Belt, screw and electronics of a wafer elevator need a guard that keeps fingers out and lets heat out. Datum: middle of the frame's front, on top of its deck; x right, y back, z up, in mm.

- Enclose back, sides and top of a frame 152.4 wide and deep, its rear corners rounded by at least 3, from the 12.7 thick deck to z 342.9. The front is closed already.
- M3 threads: at z -6.35, both sides at y 39 and 123, back at x ±55; at z 230.55, left side at y 64 and 140, back at x -55 and 6; right side at y 32, z 279.2.
- In the back: a connector 12.5 x 53 at x 6, z 274.9; two 8 mm lamps, 16 apart, about x 6, z 313.9.
- Two studs on the back, x -68 and 19, z 230.55, with 7 mm heads on 4 mm necks, must hold the cover once its screws are out and the unit hangs deck up.
- About 43 W must leave, either way up.
- Stay within 175 x 175.
- 200 a year.

One folded piece does the job: a back, with two sides and a top bent forward from it. I use 1.5 mm 5052-H32, which takes a 1.5 mm inside radius without cracking, laser-cut flat and powder coated outside. It needs no tooling of its own at 200 a year.

Inside it is 152.8 mm wide, 0.2 mm clear of the frame on each side, and about 156 mm outside.

Heat leaves through 70 slots in two rows, 260 mm apart in height, in the back and both sides. Air enters by the lower row and leaves by the upper, whichever way up the unit hangs. Each slot is 3 x 30 mm, too narrow for a finger; together they open about 62 cm². Whether that suffices is to be tested.

The connector's window leaves at least 2 mm all round, and one long slot serves both lamps. The stud holes are 7.8 mm, so they pass the heads. With the deck up and the screws out, the cover sinks 1.9 mm onto the necks and has to be lifted off.

The model, in CadQuery:

```python
"""Cover. Deck up and with its screws out, it sinks onto the necks of the two studs, the hangers, and has to be lifted off them.

Heights in the constants start 50.8 below the deck's top. The solid's origin is the back's lower inside edge: x 0, y 152.4, z -11.3 from the brief's datum.
"""

import math

import cadquery as cq

WIDTH = 152.4
DEPTH = 152.4
LEG_H = 38.1
END_T = 12.7
DECK_Z = LEG_H + END_T
MAIN_H = 342.9
TOP_Z = DECK_Z + MAIN_H
BRACKET_Z = 275
BRACKET_T = 12.7
BRACKET_MID, BRACKET_TOP = BRACKET_Z + BRACKET_T / 2, BRACKET_Z + BRACKET_T
SOCKET_X = 6
SOCKET_H = 38
LAMP_H = 77
LAMP_SPAN = 16
SHEET_T, SHEET_R, CORNER_GAP, COVER_GAP, COVER_Z = 1.5, 1.5, 0.5, 0.2, 39.5
COVER_WINDOW, LAMP_WINDOW, COVER_HOLE = (17, 58, 2), 13, 3.8
AIR_SLOT, AIR_SLOT_PITCH, AIR_SLOTS, AIR_X, AIR_Z = (30, 3), 7, 7, -42, (90, 350)  # two rows in the back
SIDE_SLOTS, SIDE_SLOT_Y = 14, 85  # the same two rows in each side
HANGER_X = (-68, 19)
HANGER_HOLE = 7.8
COVER_SIDE_Y, COVER_BACK_X = (39, 123), (-55, 55)  # screws into the deck
COVER_LEFT_Y, COVER_UPPER_X = (64, 140), (-55, 6)  # screws at the studs' height
PILLAR_Y = 32
PILLAR_Z = 330
COVER_TRAY = (WIDTH / 2 + COVER_GAP, TOP_Z + COVER_GAP - COVER_Z, DEPTH, DEPTH)  # inside: half width, height, sides, top
RIGHT = (1, 0, 0)
LEFT = (-1, 0, 0)
BACK = (0, 1, 0)
FROM_FRONT = (True, False, False)


def local(spots, origin):
    """Points of the product, as seen from a piece's origin."""
    return [cq.Vector(*spot) - origin for spot in spots]


def drill(body, spots, way, d, depth):
    for spot in spots:
        body = body.cut(cq.Workplane(cq.Plane(origin=spot, normal=way)).circle(d / 2).extrude(depth))
    return body


COVER_AT = cq.Vector(0, DEPTH, COVER_Z)
COVER_LOWER_SCREWS = {LEFT: [(-WIDTH / 2, y, LEG_H + END_T / 2) for y in COVER_SIDE_Y],
                      RIGHT: [(WIDTH / 2, y, LEG_H + END_T / 2) for y in COVER_SIDE_Y],
                      BACK: [(x, DEPTH, LEG_H + END_T / 2) for x in COVER_BACK_X]}
COVER_UPPER_SCREWS = {LEFT: [(-WIDTH / 2, y, BRACKET_MID) for y in COVER_LEFT_Y],
                      BACK: [(x, DEPTH, BRACKET_MID) for x in COVER_UPPER_X]}
COVER_SCREWS = {way: spots + COVER_UPPER_SCREWS.get(way, []) for way, spots in COVER_LOWER_SCREWS.items()}
COVER_SCREWS[RIGHT].append((WIDTH / 2, PILLAR_Y, PILLAR_Z))


def tray(half, high, side, top):
    """Sheet with two sides and a top folded forward from the back; the origin is the back's lower inside edge."""
    bend = SHEET_R + SHEET_T
    front = cq.Workplane("XY", origin=(0, -side, 0))
    inside = front.box(2 * half, side, high - SHEET_R, centered=FROM_FRONT).edges("|Z and >Y").fillet(SHEET_R)
    folded = (
        front.box(2 * (half + SHEET_T), side + SHEET_T, high - SHEET_R, centered=FROM_FRONT)
        .edges("|Z and >Y").fillet(bend)
        .cut(inside)
    )
    for a in (-1, 1):  # the sides close the corners
        folded = folded.union(
            cq.Workplane("XY", origin=(a * (half + SHEET_T / 2), -side, high - SHEET_R))
            .box(SHEET_T, side - bend, bend, centered=FROM_FRONT)
        )
    mid = math.sqrt(0.5)
    fold = (  # the top's fold
        cq.Workplane("YZ")
        .moveTo(-bend, high)
        .lineTo(-SHEET_R, high)
        .threePointArc((-SHEET_R + SHEET_R * mid, high - SHEET_R + SHEET_R * mid), (0, high - SHEET_R))
        .lineTo(SHEET_T, high - SHEET_R)
        .threePointArc((-SHEET_R + bend * mid, high - SHEET_R + bend * mid), (-SHEET_R, high + SHEET_T))
        .lineTo(-bend, high + SHEET_T)
        .close()
        .extrude(half - SHEET_R, both=True)
    )
    lid = (
        cq.Workplane("XY", origin=(0, -top, high))
        .box(2 * (half - CORNER_GAP), top - bend, SHEET_T, centered=FROM_FRONT)
    )
    return folded.union(fold).union(lid)


def air_slots(plane, middle, count):
    """Two rows, as (across, height). Deck up, air enters by the row far from the deck and leaves by the row near it."""
    return (
        cq.Workplane(plane)
        .center(middle, sum(AIR_Z) / 2 - COVER_Z)
        .rarray(AIR_SLOT_PITCH, AIR_Z[1] - AIR_Z[0], count, 2)
        .slot2D(*AIR_SLOT, angle=90)
    )


def cover_openings():
    """In the back, as (x, height): windows for connector and lamps, air slots, and holes that pass the hangers' heads."""
    width, height, radius = COVER_WINDOW
    socket = (
        cq.Workplane("XZ")
        .center(SOCKET_X, BRACKET_TOP + SOCKET_H - COVER_Z)
        .rect(width, height)
        .extrude(-SHEET_T)
        .edges("|Y").fillet(radius)
    )
    lamps = (
        cq.Workplane("XZ")
        .center(SOCKET_X, BRACKET_TOP + LAMP_H - COVER_Z)
        .slot2D(LAMP_SPAN + LAMP_WINDOW, LAMP_WINDOW)
        .extrude(-SHEET_T)
    )
    slots = air_slots("XZ", AIR_X, AIR_SLOTS).extrude(-SHEET_T)
    hangers = (
        cq.Workplane("XZ")
        .pushPoints([(x, BRACKET_MID - COVER_Z) for x in HANGER_X])
        .circle(HANGER_HOLE / 2)
        .extrude(-SHEET_T)
    )
    return socket, lamps, slots, hangers


cover = tray(*COVER_TRAY)
for opening in cover_openings():
    cover = cover.cut(opening)
cover = cover.cut(air_slots("YZ", SIDE_SLOT_Y - DEPTH, SIDE_SLOTS).extrude(WIDTH, both=True))
for way, spots in COVER_SCREWS.items():
    cover = drill(cover, local(spots, COVER_AT), way, COVER_HOLE, COVER_GAP + SHEET_T)

result = cover
```
